Six round openings on each robot give access to the screws of its arm joints. Please design the lid for them. One lid must fit all six, come off in service without a special tool, and stay on when the arm moves or is brushed against.

Take the covers' flat outer face as datum. The opening is 58 mm across in a nylon wall 2 mm thick, split into two halves by a 0.4 mm seam through its middle. Each half is held by one or two M3 button screws in its side, and draws off sideways, square to the seam. Screw heads, and at the wrist a plug, come up to 4 mm below the datum, and the lid mustn't press on them. Outside, keep it low, with no edge to catch a sleeve.

That makes 240 a year.

A barb behind the wall avoids screws over screws, and PA12 is tough enough to be knocked. Sintering forms the undercut without a tool.

The lid is a crowned disc 62 mm across, so it covers the opening's edge by 2 mm. It rises 3.2 mm in the middle and falls to 1.2 mm near the rim. There a square step 1.1 mm high could catch a sleeve, so its upper edge has a radius of 0.8 mm, which leaves 0.4 mm upright.

A skirt with 0.1 mm of play all round goes through the opening. Its barb stands 0.65 mm beyond the opening's edge and catches 0.3 mm under the wall. It can't be sprung in: only 2.45 mm above the barb's crest the skirt is one with the disc, and bending it in by 0.65 mm would strain it by 1.5 · 1.4 · 0.65 / 2.45², about 23%, where PA12 takes a few per cent. Nor can it be prised out, as the barb's back lies only 11° off the wall. So the lid goes in and out sideways while one half of the cover is off, which takes a 2 mm hex key. For a sintered wall to slide in freely, the barb's back starts 2.3 mm below the datum: a groove of 2.05 mm would leave the 2 mm wall only 0.05 mm of play. The lid can therefore lift by 0.3 mm, but not come off. The skirt is 1.4 mm thick and ends 3.6 mm down, so it stays 0.4 mm above the screws and the plug.

CAD program (build123d, mm):

```python
"""Joint cap."""

from functools import cache
from build123d import *

WALL = 2  # sintered covers of the arms
CAP_R = 29


@cache
def make_joint_cap():
    """A crowned disc over the joint's screws; its skirt goes in sideways, with half the cover off, and catches behind the covers' wall. z = 0 is their outer face."""
    skirt = CAP_R - 0.1
    with BuildPart() as cap:
        with BuildSketch(Plane.XZ) as profile:
            with BuildLine():
                Polyline((0, 3.2), (0, 1.6), (skirt - 1.4, 0), (skirt - 1.4, -3.6), (skirt - 0.4, -3.6), (skirt + 0.75, -WALL - 0.45), (skirt, -WALL - 0.3), (skirt, 0), (CAP_R + 2, 0), (CAP_R + 2, 1.1))
                TangentArc((0, 3.2), (CAP_R + 2, 1.1), tangent=(1, 0))
            make_face()
            fillet(profile.vertices().sort_by_distance((CAP_R + 2, 1.1, 0))[0], 0.8)  # so that the rim doesn't catch a sleeve
        revolve(axis=Axis.Z)
    return cap.part


result = make_joint_cap()
```
